A drilling boom hangs on an upright bulkhead and tries to twist it. Behind the bulkhead, a closed box along the deck takes that twist to the frame. This part closes one end bay of the box.

- Datum: the corner where the bulkhead's rear face meets the deck's top.
- Two upright gussets, 30 mm thick, bound the bay; their facing sides are 240 mm apart.
- Each gusset reaches 665 mm back from the bulkhead and stands 625 mm above the deck at its rear edge, higher towards the bulkhead. The part stays inside that outline, with room for a weld along each gusset.
- It joins bulkhead, deck and both gussets.
- Load: up to 230 kNm of torque about the machine's cross axis, reversing.
- Wet, with falling stones.
- 12 a year.

With the bulkhead and the deck as two walls, the box needs only a top and a back. One folded plate gives both and saves a weld at the corner. It is S355, laser cut and folded once.

The outside measures 640 mm deep and 600 high, which leaves at least 25 mm of each gusset standing proud for a fillet weld. The plate is 238 wide in a bay of 240: at the full width it would have no play to go in between gussets that already stand. Folding swells its edges at the bend, so they are ground flush there before it goes in; the 1 mm left on each side closes under the fillet weld.

Torque in a closed box is carried as shear: 230 kNm / (2 × 632 × 592 × 15 mm³) is about 20 MPa, so 15 mm is ample and also stands up to stones. At this thickness the inside bend radius is 37.5 mm, 2.5 times the plate, so that it doesn't crack. There are no holes, since an opening would break the shear path.

The part in CadQuery (millimetres):

```python
"""Box end cover. The origin lies on the corner of bulkhead and deck, midway between the gussets; X runs back from the bulkhead, Y up, Z across the machine."""

import cadquery as cq

RAIL_X = 330
GUSSET_T = 30
GUSSET_X = (RAIL_X, 3 * RAIL_X, 1260)
BEAM_BOX, COVER_T = (640, 600), 15  # depth and height of the torsion box behind the bulkhead
COVER_PLAY = 2  # between the gussets; the edges are ground flush at the bend after folding


def bend_radius(thickness):
    return (1.5 if thickness <= 10 else 2.5) * thickness


depth, height = BEAM_BOX
width = GUSSET_X[2] - GUSSET_X[1] - GUSSET_T - COVER_PLAY
inner = (depth - COVER_T, height - COVER_T)

# from the bulkhead back along the top and down to the deck
result = (
    cq.Workplane("XY")
    .polyline([(0, height), (depth, height), (depth, 0), (inner[0], 0), inner, (0, inner[1])])
    .close()
    .extrude(width / 2, both=True)
    .edges(cq.selectors.NearestToPointSelector((depth, height, 0)))
    .fillet(bend_radius(COVER_T) + COVER_T)
    .edges(cq.selectors.NearestToPointSelector((*inner, 0)))
    .fillet(bend_radius(COVER_T))
)
```
